Two knobs hang one below the other at the side of a microscope's stage. The lower one moves the specimen sideways and is the subject here; 2,000 a year.

- It drives a 4 mm steel shaft that comes down through the upper knob and ends 14.5 mm below the washer between the knobs. The last 9 mm is reduced to a knurled 3.55 mm.
- The shaft carries a pinion of 10 mm pitch diameter at its top, already fitted, with a wave washer under it. This knob goes on last, from below, and its height sets that washer's pressure.
- Its top bears on the plastic washer, 9 mm across.
- Turning takes 20 N mm; against an end stop a user may apply 200 N mm.
- The bench is 70 mm below the washer; keep 30 mm free for fingers. The nearest wall is 32 mm from the axis.
- Wiped with ethanol.

Height has to be set at assembly, so the knob cannot be pressed against a fixed shoulder. It slides on, is pushed up until the wave washer is compressed, and an M3 set screw locks it.

The blind bore is 4.1 mm wide and 15 mm deep, half a millimetre more than the shaft needs. The screw sits 3.5 mm below the top, where the bore backs the full 4 mm shaft. Its 3 mm hole ends 5 mm down and the full shaft 5.5 mm down; below that the bore stands (4.1 - 3.55) / 2 = 0.28 mm clear all round. A screw at 10 mm, on the reduced knurled end, would not hold the knob true. Pressed with about 700 N, it would load the unbacked end with 700 x 4.5 = 3150 N mm, or 3150 / 4.39 = 717 N/mm2, enough to bend a plain carbon steel shaft, and the play of 0.1 mm over 5.5 mm would let the knob tip by 1 degree. At 200 N mm the screw must hold 200 / 2 = 100 N at the shaft's surface, and with the same 700 N, friction of 0.15 on both sides gives 210 N. The screw lies below the rim, so fingers do not feel its end.

The body is 24 mm across and 22 mm high, turned from 6061 and anodised. The rim moves 12 / 5 = 2.4 mm for each millimetre of specimen travel, and normal turning takes 20 / 12 = 1.7 N. Below it 48 mm stays free above the bench. Both rims are chamfered.

The model, in build123d:

```python
"""X knob."""

from build123d import *

CUT = Mode.SUBTRACT
DOWN = (Align.CENTER, Align.CENTER, Align.MAX)
TO_REAR = Rot(-90, 0, 0)


def up(z):
    return Pos(0, 0, z)


def turned(*profile, mode=Mode.ADD):
    """Revolves a closed outline of (diameter, height) about Z."""
    with BuildSketch(Plane.XZ) as half:
        Polygon(*[(d / 2, z) for d, z in profile], align=None)
    revolve(half.sketch, Axis.Z, mode=mode)


def holes(places, *steps):
    """A stepped hole of (diameter, depth) under each place."""
    with Locations(*places):
        for d, depth in steps:
            Cylinder(d / 2, depth, align=DOWN, mode=CUT)


with BuildPart() as p:
    turned((0, -22), (22, -22), (24, -21), (24, -1.5), (21, 0), (4.1, 0), (4.1, -15), (0, -15))
    holes([up(-3.5) * TO_REAR * up(12)], (3, 12))  # the set screw meets the full 4 mm shaft, above its reduced end

result = p.part
```
